Design the toothed loop that links the two rollers of a pool robot to its drive pulley. All axes are fixed, and nobody may tension it on the line.

With the origin midway between the roller axles:
- **Roller wheels:** 24 grooves, 34.9 mm tip radius, at (±190, 0).
- **Drive pulley:** 14 grooves, 19.7 mm tip radius, at (0, 50).
- **Guide wheels:** plain, 14 mm radius, at (±43, 42), pressing on the loop's back.
- **Grooves:** 5.8 mm wide at the mouth, 3.2 at the floor, 3.4 deep, spaced for a 9.53 mm pitch measured 1.5 mm outside the tips.
- **Flanges:** 27.8 mm apart.
- **Shroud over the pulley:** 27.2 mm inside radius at the loop's edge nearer the robot's middle, drafted to 27.5 mm at the outer edge.

The pulley pulls 109 N, 190 N at a stall, in both directions. The loop runs in water with sand. We need 60,000 a year.

Fixed axes and no tensioner call for a loop that stretches on. I mould it endless in TPU of 95 Shore A, without cords. There are 110 teeth at a free pitch of 9.44 mm, against 9.53 mm on the wheels, so it goes on 0.9% stretched. I expect about 35 N of preload, to be measured.

The band is 3 mm thick and 27 mm wide, which leaves 0.8 mm in all between the flanges. At a stall it carries 190 / 81 = 2.3 MPa.

The teeth are 3 mm high and 4.8 mm wide at the band. They keep 0.4 mm free at the groove's floor and enter easily while the pitch varies with load.

On the back, 55 lugs 4 mm high run on the guide wheels. Under the shroud they have 0.5 to 0.8 mm of room, so when the slack side loosens, the 3 mm teeth stay at least 2.2 mm deep and cannot climb out of the pulley.

CAD program (FreeCAD, mm):

```python
"""Track. The brief's origin, midway between the roller axles, lies here at x = 0, y = 50; the loop's width runs from z = 174 to 201."""

import math
import FreeCAD as App
import Part
from FreeCAD import Vector

AXLE_X = 190
AXLE_Z = 50
TRACK_Y, TRACK_W, BAND_T, LUG_H, TOOTH_H = 174, 27, 3.0, 4.0, 3.0
WHEEL_TEETH, PULLEY_TEETH, TRACK_TEETH = 24, 14, 110
DRIVE_Z, GUIDE_X, GUIDE_Z, GUIDE_R = 100, 43, 92, 14
TRACK_BITE = 0.8


def outline(points):
    corners = [Vector(x, y, 0) for x, y in points]
    return Part.Face(Part.makePolygon(corners + corners[:1]))


def track_runs(pitch, bite):
    """The arcs of the track's pitch line, anticlockwise from the front wheel: centre, radius (negative round a guide wheel), heading in and out."""
    wheel, pulley, guide = pitch * WHEEL_TEETH / math.tau - bite, pitch * PULLEY_TEETH / math.tau - bite, bite - (GUIDE_R + LUG_H + BAND_T / 2)
    rounds = [(AXLE_X, AXLE_Z, wheel), (GUIDE_X, GUIDE_Z, guide), (0, DRIVE_Z, pulley), (-GUIDE_X, GUIDE_Z, guide), (-AXLE_X, AXLE_Z, wheel)]
    ways = [(math.atan2(b[1] - a[1], b[0] - a[0]) + math.asin((a[2] - b[2]) / math.dist(a[:2], b[:2]))) % math.tau for a, b in zip(rounds, rounds[1:])]
    return [(*r, a, b) for r, a, b in zip(rounds, [0, *ways], [*ways, math.tau])]


def track_line(pitch, out=0, bite=0):
    """The pitch line, or a line so far outside it, from the middle of the lower run; with a bite, the shorter loop that stands so far into every wheel."""
    runs = track_runs(pitch, bite)
    at = lambda x, y, r, way: Vector(x + (r + out) * math.sin(way), y - (r + out) * math.cos(way), TRACK_Y)
    edges, start = [], Vector(0, AXLE_Z - runs[0][2] - out, TRACK_Y)
    last = start
    for x, y, r, a, b in runs:
        edges += [Part.LineSegment(last, at(x, y, r, a)).toShape(), Part.Arc(*[at(x, y, r, way) for way in (a, (a + b) / 2, b)]).toShape()]
        last = at(x, y, r, b)
    return edges + [Part.LineSegment(last, start).toShape()]


TRACK_PITCH = 10
for _ in range(12):  # the pitch at which a whole number of teeth closes the loop
    TRACK_PITCH = sum(edge.Length for edge in track_line(TRACK_PITCH)) / TRACK_TEETH
FREE_PITCH = sum(edge.Length for edge in track_line(TRACK_PITCH, bite=TRACK_BITE)) / TRACK_TEETH


def make_track():
    """TPU of 95 Shore A, drawn at its free length: it is stretched on by 0.9 %, which gives 35 N of preload. The chassis' shroud keeps it in the pulley."""
    places, run = [], 0
    for edge in track_line(TRACK_PITCH, bite=TRACK_BITE):
        while len(places) < TRACK_TEETH and len(places) * FREE_PITCH <= run + edge.Length:
            u = edge.getParameterByLength(len(places) * FREE_PITCH - run)
            way = edge.tangentAt(u)
            turn = App.Rotation(Vector(0, 0, 1), math.degrees(math.atan2(way.y, way.x)))
            places.append(App.Placement(edge.valueAt(u), turn).toMatrix())
        run += edge.Length
    half = BAND_T / 2
    width = Vector(0, 0, TRACK_W)
    tooth = outline([(-2.6, half - 0.6), (2.6, half - 0.6), (1.4, half + TOOTH_H), (-1.4, half + TOOTH_H)]).extrude(width)
    lug = outline([(-3.2, 0.6 - half), (-1.6, -half - LUG_H), (1.6, -half - LUG_H), (3.2, 0.6 - half)]).extrude(width)
    outer, inner = [Part.Face(Part.Wire(track_line(TRACK_PITCH, out, TRACK_BITE))).extrude(width) for out in (half, -half)]
    band = outer.cut(inner)
    track = band.multiFuse([tooth.transformed(place) for place in places] + [lug.transformed(place) for place in places[::2]])
    return track.removeSplitter()


result = make_track()
Part.show(result)
```
